A compressor rotor must run 0.06 mm from the end wall of its housing. Machined lengths scatter by more than that, so each machine is measured during assembly and this part makes up the difference.

It sits on the rotor's journal between two bearings, a roller bearing and a thrust pair:
- Journal diameter 35.015 mm; the part passes over it by hand.
- Inner rings of both bearings: 35 mm bore, 44.2 mm outside, with 0.6 mm chamfers at the bore.
- The outer rings are kept 3.02 mm apart by a spacer with a 63 mm bore, which stands still.
- A locknut clamps the inner rings and this part together. The rotor's thrust is up to about 3.4 kN.
- 5000 rpm in hot oil.
- One per machine, 800 a year.

The rotor moves by exactly as much as this ring's thickness changes, so the faces matter and little else does. I turn it from C45, as a blank 3.3 mm thick. Beside the 3.02 mm spacer the measurement will ask for about 3.02 mm, more or less by the scatter, and a ring that is 0.06 mm too thin lets the rotor touch the wall. A 3 mm blank would be 0.02 mm short of that before any grinding; 3.3 mm leaves about 0.14 mm to grind off each face. Both faces are then ground to the thickness that the measurement asks for. Grinding both keeps them parallel, so the clamped bearings are not tilted.

The bore is 35.2 mm, 0.185 more than the journal, and slides on by hand. The outside is 44 mm, just inside the bearings' inner rings. It therefore supports nearly their whole face, touches no rolling element, and stays 9.5 mm away from the standing spacer.

The locknut must clamp harder than the 3.4 kN of thrust, or the joint would open. At 10 kN the contact area of about 490 mm² bears 20 MPa.

CAD program (CadQuery, mm):

```python
"""Male shim."""

import cadquery as cq

MALE_BEARING = (35, 72)
MALE_COLLAR = 42
SHIM = 3
GRINDING_STOCK = 0.3  # both faces are ground to the thickness measured at assembly

outside = MALE_COLLAR + 2
inside = MALE_BEARING[0] + 0.2
length = SHIM + GRINDING_STOCK  # the blank, as turned

result = cq.Workplane("XY").circle(outside / 2).circle(inside / 2).extrude(length)
```
